Where a motor's shaft leaves its housing, a rubber lip seal needs something hard and smooth to run on. The shaft itself is soft. This ring gives the lip its track and keeps the front bearing's inner ring against its shoulder.

- Shaft journal: 15.01 mm, ground to js5. It runs 7 mm forward from the bearing's front face.
- Seal: 18 × 28 × 4 mm, lying from 1 to 5 mm in front of the bearing.
- The ring goes on from the front, after the bearing. The seal follows, also from the front.
- Speed up to 6,800 rpm, always in grease, with dust outside.
- It must not creep on the shaft, and no key or thread is available.
- Quantity: 2,500 a year.

At 6,800 rpm the lip runs at π × 0.018 × 113 = 6.4 m/s, with dust close by. I take 100Cr6, turned, hardened and then ground, so that the lip doesn't cut a groove.

The wall is only 1.5 mm, from the 15 mm journal to the 18 mm lip, so a press fit has to hold it. The bore is 14.99 mm, which is 0.02 mm tight. With JS6 on the bore the fit stays between about 0.01 and 0.03 mm. At the tight end the ring stretches by 0.2%, about 410 MPa, which hardened steel takes.

A length of 6 mm covers the seal with 1 mm to spare at each end, and stops 1 mm short of the journal's end. The inner edge at the bearing end gets a 0.6 mm chamfer, which leads the ring onto the journal. The outer edge at the front, where the lip comes on, gets a taper of 25° to the axis, 1 mm deep and 2.1 mm long. The lip points toward the bearing, so it meets this edge first, and can fold back if the edge is too wide. A seal for 18 mm wants 16 mm or less there. A 0.6 mm chamfer would narrow the edge only to 16.8 mm; the taper starts at 16 mm, so the seal goes on without a fitting sleeve. The corner between taper and track is polished, so that it can't nick the lip.

The lip runs 3.2 mm from the ring's front end, which leaves 1.1 mm of full track between it and the taper. The front face is still 0.5 mm wide for pressing the ring on: at the tight end about 2.4 kN on 24 mm², or 100 MPa, which hardened steel takes.

CAD program (FreeCAD, mm):

```python
"""Collar A. z = 0 is its front end; the end at z = 6 lies against the bearing."""

import math

import FreeCAD as App
import Part
from FreeCAD import Vector

# Bearings and seal
seal_z = 2
seal_width = 4
collar_d = 18
collar_fit = 0.02  # tight on the journal
collar_lead = 1  # depth of the taper that leads the seal's lip on
collar_z = 1

LEAD_IN = 0.6
LIP_SLOPE = 25  # degrees to the axis
BEARING_FIT = 0.01
LAND = 1

# front bearing
journal_d = 15
seal_end = seal_z + seal_width
front_z = seal_end + LAND

bore = journal_d + BEARING_FIT - collar_fit
length = front_z - collar_z
taper = collar_lead / math.tan(math.radians(LIP_SLOPE))

collar = Part.makeCone(collar_d / 2 - collar_lead, collar_d / 2, taper)  # the seal's lip comes on here
collar = collar.fuse(Part.makeCylinder(collar_d / 2, length - taper, Vector(0, 0, taper)))
collar = collar.cut(Part.makeCylinder(bore / 2, length + 2, Vector(0, 0, -1)))
rims = [e for e in collar.Edges if e.CenterOfMass.z > length - 0.01]
collar = collar.makeChamfer(LEAD_IN, [min(rims, key=lambda e: e.Length)])

result = collar
Part.show(result)
```
